All bench connections of a tabletop robot enter through one plate on the back of its foot. Please design that plate, with its centre as zero.

It carries four round units with 16 mm threads: a power socket, a seven-pin I/O socket, an Ethernet socket and a power switch. The sockets have a flat 7.3 mm from their centre and must not turn; the switch is fully round. Behind the plate the sockets have 19 mm flanges, and the switch has its nut; the sockets' nuts are in front. All nuts are 18 mm across flats. The I/O and power plugs have 19 mm coupling rings, which people turn with their fingers. A 3 mm sound opening is needed too, under an 8 mm mesh.

The foot offers a flat 55 mm wide that ends 28 mm above zero with 6 mm corners. Its window is 45 mm square with 10.5 mm corners, sealed by a 2 mm wide gasket. Four M3 threads lie at ±22.5 mm both ways. IP54; 1,200 a year.

A flat plate with holes suits laser cutting: 5052-H32 sheet, 2 mm thick, tumbled and anodised black. It is 54 mm square with 5 mm corners, so it stays inside the foot's flat and covers the gasket.

The four units stand at ±12 mm both ways. The sockets' flanges then reach 21.5 mm and the switch's nut 22.4 mm, so both pass the 22.5 mm half-window. The nuts, 20.8 mm over corners, clear each other at 24 mm pitch.

The two plugs with large rings take opposite corners. On that diagonal their centres are 34 mm apart, which leaves 15 mm for a finger. Side by side there would be 5 mm. The switch and the Ethernet socket take the other diagonal.

The socket holes are 16.2 mm with a flat at 7.4 mm, so the plate itself stops them from turning. The switch gets a plain 16.2 mm hole. The sound opening is in the middle, and the screw holes are 3.4 mm.

The part in build123d (millimetres):

```python
"""Port panel."""

from build123d import *

CLEAR = {2: 2.4, 2.5: 2.8, 3: 3.4, 4: 4.5, 6: 6.6}
PANEL_W = 54
PANEL_T = 2
PANEL_SCREWS = 45
PORT_PITCH = 24
PORT_D = 16
PORT_FLAT = 7.3
VENT_D = 3
PORTS = {name: (u * PORT_PITCH / 2, v * PORT_PITCH / 2) for name, u, v in (("io", 1, 1), ("switch", -1, 1), ("power", -1, -1), ("lan", 1, -1))}
PANEL_HOLES = [(u * PANEL_SCREWS / 2, v * PANEL_SCREWS / 2) for u, v in ((1, 1), (-1, 1), (-1, -1), (1, -1))]


def port_sketch(play=0):
    """A socket's barrel, with the flat that keeps it from turning in the panel."""
    with BuildSketch(mode=Mode.PRIVATE) as barrel:
        Circle(PORT_D / 2 + play)
        split(bisect_by=Plane.YZ.offset(PORT_FLAT + play), keep=Keep.BOTTOM)
    return barrel.sketch


with BuildPart() as panel:
    with BuildSketch():
        RectangleRounded(PANEL_W, PANEL_W, 5)
        Circle(VENT_D / 2, mode=Mode.SUBTRACT)
        with Locations(*PORTS.values()):
            add(port_sketch(0.1), mode=Mode.SUBTRACT)
        with Locations(PORTS["switch"]):
            Circle(PORT_D / 2 + 0.1, mode=Mode.SUBTRACT)
        with Locations(*PANEL_HOLES):
            Circle(CLEAR[3] / 2, mode=Mode.SUBTRACT)
    extrude(amount=PANEL_T)

result = panel.part
```
